When a dry vane vacuum pump stops with its table still under vacuum, air can run back through the exhaust and turn the rotor. This part shuts the exhaust against that.

- Seat: a flat, upright metal face 52 mm across (z = 0) with six 14 mm holes on a 16.5 mm radius.
- A fixed steel stem, 7.98 mm across, stands in the seat's middle. Its 13 mm head begins at z 20.
- A coil spring under the head pushes the part shut. It is 13 mm outside and 11.4 mm inside, and goes solid at 6.4 mm.
- When open, the gap round the part must pass at least as much as the six holes.
- When shut, it holds back 80 kPa.
- The chamber round the seat is 59 mm high.
- The air is dry, carries graphite dust and reaches about 170 °C. No oil is allowed.
- 2,000 a year.

The part slides on steel without oil in air at 170 °C and has to seal on bare metal. PTFE does all three, so no separate rubber face is needed. It is turned in one piece.

The disc is 52 mm across and reaches 2.5 mm past the outer edge of the holes. At 3 mm thick, it sees about 1.3 × 0.08 × 7²/3² = 0.6 MPa where it spans a hole.

The hub does three jobs:

- **Guide:** its 8.2 mm bore runs on the stem over 12 mm, so the disc lands flat.
- **Spring centre:** it is 10.8 mm across inside an 11.4 mm coil. Heat adds about 0.2 mm, which still leaves it free.
- **Stop:** its end meets the stem's head after 20 − 12 = 8 mm. The gap round the disc is then π × 52 × 8 = 1,307 mm², against 924 mm² in the holes. The spring is still 9 mm long, clear of solid.

CAD program (build123d, mm):

```python
"""Check disc."""

from build123d import *

CHECK_D = 52
CHECK_T = 3
CHECK_STEM = 20
CHECK_LIFT = 8
GUIDE_BORE, GUIDE_D = 8.2, 10.8


def turned(*points):
    with BuildPart() as solid:
        with BuildSketch(Plane.XZ):
            Polygon(*points, align=None)
        revolve(axis=Axis.Z)
    return solid.part


def tube(inside, outside, z0, z1):
    return turned((inside / 2, z0), (outside / 2, z0), (outside / 2, z1), (inside / 2, z1))


with BuildPart() as disc:
    add(tube(GUIDE_BORE, CHECK_D, 0, CHECK_T))
    add(tube(GUIDE_BORE, GUIDE_D, 0, CHECK_STEM - CHECK_LIFT))

result = disc.part
```
